Behind a scrubbing robot, an arm with the drying squeegee swings about a vertical post under the deck. Design the post. Heights are from the floor.

- Deck: 4 mm plate, underside at 296 mm, with a 25.3 mm hole.
- A 6 mm stiffening plate lies on the deck, with an 8.6 mm hole on the same axis.
- The arm has two flanged plastic bushes, 25.04 mm bore. Their outer flange faces are at 174.5 and 281.5 mm.
- The arm must turn freely with less than 1 mm of end play, and it hangs on the post by its lower flange.
- Arm and post must both come off for repair.
- Worst load: the squeegee snags and the robot pulls with 600 N at floor level.
- Dirty water and detergent run over it.
- Need: 300 a year.

Plastic bushes want a smooth journal that never rusts, so I turn the post from 303 stainless, which cuts easily. The journal is 24.95 mm, 0.09 mm under the bushes, and 107.5 mm long against 107 mm over the flanges. That leaves 0.5 mm of end play.

Above it a 40 mm collar seats on the deck's underside, and a 25 mm spigot, 3.5 mm long, centres the post in the deck without standing proud. Each end is tapped M8, 18 mm deep. The top screw pulls the collar against deck and stiffening plate, and the lower one holds a washer under the arm. Both undo for repair.

When the squeegee snags, 600 N × 282 mm is 169 N·m at the collar's lower face. Over about 1,510 mm³ that is 112 MPa, roughly half the steel's yield. Chamfered ends lead the bushes on.

The model, in build123d:

```python
"""Swing post."""

from functools import cache
from math import radians, sin, tan
from build123d import *

CUT = Mode.SUBTRACT
DECK_T = 4
DECK_Z = 300
POST_D = 25
YOKE_Z = (176, 280)
POST_TAP = 18


def outline(*corners):
    """A flat face through corners (u, v) or (u, v, radius)."""
    points, edges, ends = [Vector(c[0], c[1]) for c in corners], [], []
    for k, corner in enumerate(corners):
        p = points[k]
        a, b = (points[k - 1] - p).normalized(), (points[(k + 1) % len(points)] - p).normalized()
        if len(corner) > 2 and corner[2]:
            half, r = radians(a.get_angle(b)) / 2, corner[2]
            ends.append((p + a * (r / tan(half)), p + (a + b).normalized() * (r / sin(half) - r), p + b * (r / tan(half))))
        else:
            ends.append((p,))
    for k, end in enumerate(ends):
        if (ends[k - 1][-1] - end[0]).length > 1e-6:
            edges.append(Edge.make_line(ends[k - 1][-1], end[0]))
        if len(end) == 3:
            edges.append(Edge.make_three_point_arc(*end))
    return upward(Face(Wire(edges)))


def upward(face):
    return face if face.normal_at().Z > 0 else -face


def disc(d, at=(0, 0)):
    return Face(Wire.make_circle(d / 2, Plane((at[0], at[1], 0))))


def prism(face, low, high, plane=Plane.XY):
    """The face, drawn on the plane and extruded from low to high along its normal."""
    return Solid.extrude(plane.offset(low) * face, plane.z_dir * (high - low))


def rod(d, low, high, at=(0, 0), plane=Plane.XY):
    return prism(disc(d, at), low, high, plane)


def turned(*profile):
    """A solid of revolution about z from (diameter, z) or (diameter, z, radius) corners."""
    return Solid.revolve(Plane.XZ * outline(*[(c[0] / 2, *c[1:]) for c in profile]), 360, Axis.Z)


def swing_post_profile():
    """From the lower end and from the upper end to the collar."""
    low, under = YOKE_Z[0] - 1.5, DECK_Z - DECK_T
    return ([(POST_D - 2, low), (POST_D - 0.05, low + 1), (POST_D - 0.05, YOKE_Z[1] + 2), (40, YOKE_Z[1] + 2)],
            [(POST_D - 1, DECK_Z - 0.5), (POST_D, DECK_Z - 1), (POST_D, under), (40, under)])


@cache
def make_swing_post():
    lower, upper = swing_post_profile()
    low, high = lower[0][1], upper[0][1]
    with BuildPart() as post:
        add(turned((0, low), *lower, *upper[::-1], (0, high)))
        for d, depth in ((8, POST_TAP), (6.8, POST_TAP + 4)):
            add([rod(d, low, low + depth), rod(d, high - depth, high)], mode=CUT)
    return post.part


result = make_swing_post()
```
